- Needed: the top and right side of an outdoor cooler's case, 446 wide, 745 high, 200 deep.
- Datum: x from the middle, y from the inner face, z with the case from 20 to 765.
- Front panel seals at y 2.4: M4 at x 215.5, z 167, 357, 547, 737, and at x 0, z 757.5.
- Rear cover bears at y 199: M4 at x 215.5, z 47.5, 277.5, 507.5, 737.5, and at x 0, z 757.5.
- Mounting strips lie on the outside from y 17 to 34.5: M4 at y 26, on top at x 0, ±200, on the side at the cover's four heights. These seven screws take half of a 31 kg unit at 5 g, 760 N.
- 4 mm fixings from outside. Side (y, z): (107.5, 732), (107.5, 514), (72, 256.8), (43.6, 70), and y 60, 120, 180 at z 30.5. Top (x, y): (-209.5, 15), (-209.5, 113.5), (-209.5, 186), (±120, 107.5), (±169, 170.5).
- Rain, sun; 3,000 a year.

Rain falls on the top, so I fold top and right side from one sheet: that corner has no seam to seal. The only top seam left is at the far left edge.

Each strip screw carries 760 / 7 = 109 N. On the 5.4 mm hole of a pressed-in nut in 1.0 mm sheet that is 109 / (5.4 x 1.0) = 20 MPa of bearing stress, so 1.0 mm galvanised steel is enough. It is punched, folded and powder coated.

Lips 13.5 mm wide turn in at front and rear to carry panel and cover, and stiffen the long edges. The top lips end at x 207 and the side lips begin at 209.5, so they pass each other without a weld.

All fourteen rivet holes are countersunk. The seam rivet at y 15 has a 7 mm head that reaches y 18.5, under the mounting strip, so a raised head would hold the strip off. Seventeen holes take M4 nuts.

The model, in FreeCAD:

```python
"""Hood. Top and right side in one sheet."""

import FreeCAD as App
import Part
from FreeCAD import Vector
from math import cos, radians, sin, sqrt, tan

WIDTH, HEIGHT, DEPTH = 446, 745, 200
SHEET = 1.0  # every bend has an inside radius of one thickness
M4_NUT_HOLE = 5.4
FLANGE = 20
SIDE = WIDTH / 2
BOTTOM, MID, TOP = FLANGE, FLANGE + HEIGHT / 2, FLANGE + HEIGHT
FRONT, REAR = 2.4, DEPTH - SHEET  # outer faces of the lips that carry the covers
LIP, LIP_END = 13.5, 207
SEAM_RIVET_X, SEAM_RIVET_Y = -209.5, (15, 113.5, 186)
BASE_RIVET_Y, BASE_HOLE_Z = (60, 120, 180), BOTTOM + 10.5
SCREW_INSET = 7.5
RIVET_SINK = (4.7, 7, 120)
PANEL_SCREW_TOP, PANEL_SCREW_PITCH = 737, 190
FLANGE_SCREW_Y = 26
END_SCREWS = (-200, 0, 200)
SIDE_SCREWS = (-345, -115, 115, 345)
WALL_Y, KNEE_Z, SLOPE_ANGLE, SLOPE_LENGTH = 99, 440, 11, 335
WALL_RIVET = 8.5
WALL_TOP_RIVET_X, WALL_SIDE_RIVET_Z = 120, (732, 514)
SLOPE_RIVET, FOOT_RIVET_Z = 185, 70
FOOT_Y = WALL_Y - SLOPE_LENGTH * sin(radians(SLOPE_ANGLE))
CONDENSER_RIVET_X = 169
CONDENSER_RIVET_Y = 170.5
UP = Vector(0, 0, 1)
RIGHT = Vector(1, 0, 0)
INDOORS = Vector(0, -1, 0)
OUTDOORS = Vector(0, 1, 0)


def seat(x, y, z, facing):
    """A place on a face, with the direction that points out of the work."""
    return Vector(x, y, z), facing


def slope_yz(down, off=0):
    a = radians(SLOPE_ANGLE)
    return WALL_Y - down * sin(a) - off * cos(a), KNEE_Z - down * cos(a) + off * sin(a)


SCREW_X = SIDE - SCREW_INSET
PANEL_SCREWS = [seat(SCREW_X, FRONT, PANEL_SCREW_TOP - k * PANEL_SCREW_PITCH, INDOORS) for k in range(4)] + [seat(0, FRONT, TOP - SCREW_INSET, INDOORS)]
COVER_SCREWS = [seat(SCREW_X, REAR, MID + z, OUTDOORS) for z in SIDE_SCREWS] + [seat(0, REAR, TOP - SCREW_INSET, OUTDOORS)]
FLANGE_SCREWS = [seat(x, FLANGE_SCREW_Y, TOP, UP) for x in END_SCREWS] + [seat(SIDE, FLANGE_SCREW_Y, MID + z, RIGHT) for z in SIDE_SCREWS]


def side_rivets():
    spots = [(WALL_Y + WALL_RIVET, z) for z in WALL_SIDE_RIVET_Z] + [slope_yz(SLOPE_RIVET, -WALL_RIVET), (FOOT_Y + WALL_RIVET, FOOT_RIVET_Z)]
    return [seat(SIDE, y, z, RIGHT) for y, z in spots + [(y, BASE_HOLE_Z) for y in BASE_RIVET_Y]]


FLUSH_RIVETS = {
    "right": side_rivets(),
    "seam": [seat(SEAM_RIVET_X, y, TOP, UP) for y in SEAM_RIVET_Y],
    "wall top": [seat(s * WALL_TOP_RIVET_X, WALL_Y + WALL_RIVET, TOP, UP) for s in (-1, 1)],
    "condenser": [seat(s * CONDENSER_RIVET_X, CONDENSER_RIVET_Y, TOP, UP) for s in (-1, 1)],
}
CLINCH_NUTS = PANEL_SCREWS + COVER_SCREWS + FLANGE_SCREWS


def folded(face, t=SHEET):
    """The section of a folded sheet. The points run along its outer face, with square bends towards the metal."""
    ways = [(b - a).normalize() for a, b in zip(face, face[1:])]
    sides, starts, ends = [], [], []
    for radius in (2 * t, t):
        depth = 2 * t - radius
        start = face[0] + ways[1] * depth
        end = face[-1] - ways[-2] * depth
        starts.append(start)
        ends.append(end)
        edges = []
        for corner, a, b in zip(face[1:], ways, ways[1:]):
            centre = corner + (b - a) * (2 * t)
            p, q = centre - b * radius, centre + a * radius
            middle = centre + (a - b) * (radius * sqrt(0.5))
            edges += [Part.LineSegment(start, p).toShape(), Part.Arc(p, middle, q).toShape()]
            start = q
        edges.append(Part.LineSegment(start, end).toShape())
        sides.append(edges)
    outside, inside = sides
    first, last = Part.LineSegment(*starts).toShape(), Part.LineSegment(*ends).toShape()
    return Part.Face(Part.Wire(outside + [last] + inside[::-1] + [first]))


def fold_x(points, x0, x1):
    """A folded sheet of section (y, z) from x0 to x1."""
    return folded([Vector(x0, y, z) for y, z in points]).extrude(Vector(x1 - x0, 0, 0))


def fold_y(points, y0, y1):
    """A folded sheet of section (x, z) from y0 to y1."""
    return folded([Vector(x, y0, z) for x, z in points]).extrude(Vector(0, y1 - y0, 0))


def fold_z(points, z0, z1):
    """A folded sheet of section (x, y) from z0 to z1."""
    return folded([Vector(x, y, z0) for x, y in points]).extrude(Vector(0, 0, z1 - z0))


def pierce(places, d, reach=3):
    return [Part.makeCylinder(d / 2, reach, p + facing, facing * -1) for p, facing in places]


def countersink(places, d, mouth, angle=90):
    depth = (mouth - d) / 2 / tan(radians(angle / 2))
    tools = []
    for p, facing in places:
        cone = Part.makeCone(mouth / 2, d / 2, depth, p, facing * -1)
        hole = Part.makeCylinder(d / 2, 2 - depth, p - facing * depth, facing * -1)
        tools.append(cone.fuse(hole))
    return tools


bend = 2 * SHEET
hood = fold_y([(SIDE, BOTTOM), (SIDE, TOP), (-SIDE, TOP)], FRONT + bend, REAR - bend)
hood = hood.multiFuse([
    fold_x([(REAR, TOP - LIP), (REAR, TOP), (FRONT, TOP), (FRONT, TOP - LIP)], -LIP_END, LIP_END),
    fold_z([(SIDE - LIP, FRONT), (SIDE, FRONT), (SIDE, REAR), (SIDE - LIP, REAR)], BOTTOM, TOP - 4),
]).removeSplitter()
hood = hood.cut(countersink([p for places in FLUSH_RIVETS.values() for p in places], *RIVET_SINK))
hood = hood.cut(pierce(CLINCH_NUTS, M4_NUT_HOLE))

result = hood
Part.show(result)
```
